A soil scanner rides across the nose of a field robot. This bracket joins it to two aluminium stays on the frame.

- Datum: the plane of the stays' front edges, at ground level in the vehicle's middle.
- The stays are 5 mm plates, 105 to 110 mm either side of the middle. They touch the plane at heights of 395 to 415 mm and 692 to 730 mm.
- The scanner's two clamps need a level seat 742 mm high, with M8 bolts from below at 315 mm either side, 44 and 136 mm ahead of the datum.
- Scanner and clamps weigh 9 kg; bumps reach 3 g.
- A radiator behind needs air through a field 290 mm wide, from 460 to 660 mm high.
- The space ahead is free. Mass at the nose should stay low.
- Mud and rain. 40 a year.

One bent sheet does both jobs: an upright plate against the stays and a flange ahead for the clamps. Aluminium 5052 is light, bends without cracking on an 8 mm radius and can be welded to the aluminium stays. It is cut by laser and bent once.

At 3 g each clamp presses with 132 N, 85 mm ahead of the plate. Each lug of the flange is 78 mm wide and 5 mm thick, so the stress is 11,200 / 325 = 34.5 MPa. Between the lugs the flange is cut back to a 30 mm strip, since nothing rests there.

The plate is 700 mm wide at the top, to reach the clamps, and narrows to 344 mm at the foot. Two windows, 130 × 273 mm, let air through to the radiator. They leave a bar below and a deeper one above, just where the stays touch.

CAD program (build123d, mm):

```python
"""Scanner carrier. x points ahead."""

from build123d import *

SIDES = (1, -1)  # left, right
X, Y, Z = Vector(1, 0, 0), Vector(0, 1, 0), Vector(0, 0, 1)
UP = (Align.CENTER, Align.CENTER, Align.MIN)
CLEAR = {3: 3.4, 4: 4.5, 5: 5.5, 6: 6.6, 8: 9, 10: 11, 12: 13.5}
SCANNER_Y = -555  # this and CARRIER_Y are measured from the front axle, negative toward the nose
CLAMP_X = 300
CLAMP_WIDE = 30
CLAMP_BOLTS = (-46, 46)
CARRIER_Y = -465
CARRIER_SHEET = 5
CARRIER_Z = (395, 742)


def at(point, z_dir=Z, x_dir=None):
    """The place at a point, with its z along z_dir."""
    z_dir = Vector(z_dir).normalized()
    x_dir = Vector(x_dir) if x_dir is not None else Y if abs(z_dir.X) > 0.9 else X
    return Location(Plane(Vector(point), x_dir - z_dir * x_dir.dot(z_dir), z_dir))


def both(half):
    """An outline from its half at +x."""
    return [*half, *((-x, *rest) for x, *rest in half[::-1])]


def boss(points, along, d, length, mode=Mode.ADD):
    """Cylinders that start at the points."""
    with Locations(*[at(p, along) for p in points]):
        Cylinder(d / 2, length, align=UP, mode=mode)


def bore(points, along, d, depth):
    boss(points, along, d, depth, Mode.SUBTRACT)


def prism(outline, height, radius=0, plane=Plane.XY, mode=Mode.ADD):
    """An outline with rounded corners, extruded from a plane."""
    with BuildSketch(plane) as sketch:
        Polygon(*outline, align=None)
        if radius:
            fillet(sketch.vertices(), radius)
    extrude(sketch.sketch, height, dir=plane.z_dir, mode=mode)


def oblong(x0, x1, y0, y1):
    return [(x0, y0), (x1, y0), (x1, y1), (x0, y1)]


def folded(line, thickness, y0, y1, radius=None):
    """Sheet from y0 to y1, bent along a middle line of (x, z); the inner radius is one thickness unless given."""
    points = [Vector(p) for p in line]
    lefts = [Z.cross(b - a).normalized() for a, b in zip(points, points[1:])]
    mitres = [(m + n) * thickness / 2 / (1 + m.dot(n)) for m, n in zip(lefts[:1] + lefts, lefts + lefts[-1:])]
    faces = {s: [p + m * s for p, m in zip(points, mitres)] for s in SIDES}
    with BuildSketch(Plane.XZ.offset(-y0)) as section:
        Polygon(*faces[1], *faces[-1][::-1], align=None)
        for s in SIDES:
            for corner, m, n in zip(faces[s][1:], lefts, lefts[1:]):
                outside = s * m.cross(n).Z < 0
                fillet(section.vertices().sort_by_distance(corner)[0], (radius or thickness) + thickness * outside)
    extrude(section.sketch, y1 - y0, dir=Y)


CLAMP_MIDDLE = CLAMP_X + CLAMP_WIDE / 2

(low, top), middle, ahead = CARRIER_Z, CARRIER_SHEET / 2, CARRIER_Y - SCANNER_Y
with BuildPart() as part:
    folded([(middle, low), (middle, top - middle), (ahead + 62, top - middle)], CARRIER_SHEET, -350, 350, 8)
    prism(both([(172, low), (190, 520), (350, 630), (350, top + 20)]), 200, 8, Plane.YZ.offset(-1), Mode.INTERSECT)
    prism(oblong(30, 200, -272, 272), 10, 10, Plane.XY.offset(top - 8), Mode.SUBTRACT)
    for left in (-150, 20):
        prism(oblong(left, left + 130, low + 22, 690), CARRIER_SHEET, 8, Plane.YZ, Mode.SUBTRACT)
    bore([(ahead + y, s * CLAMP_MIDDLE, top) for s in SIDES for y in CLAMP_BOLTS], -Z, CLEAR[8], CARRIER_SHEET)

result = part.part
```
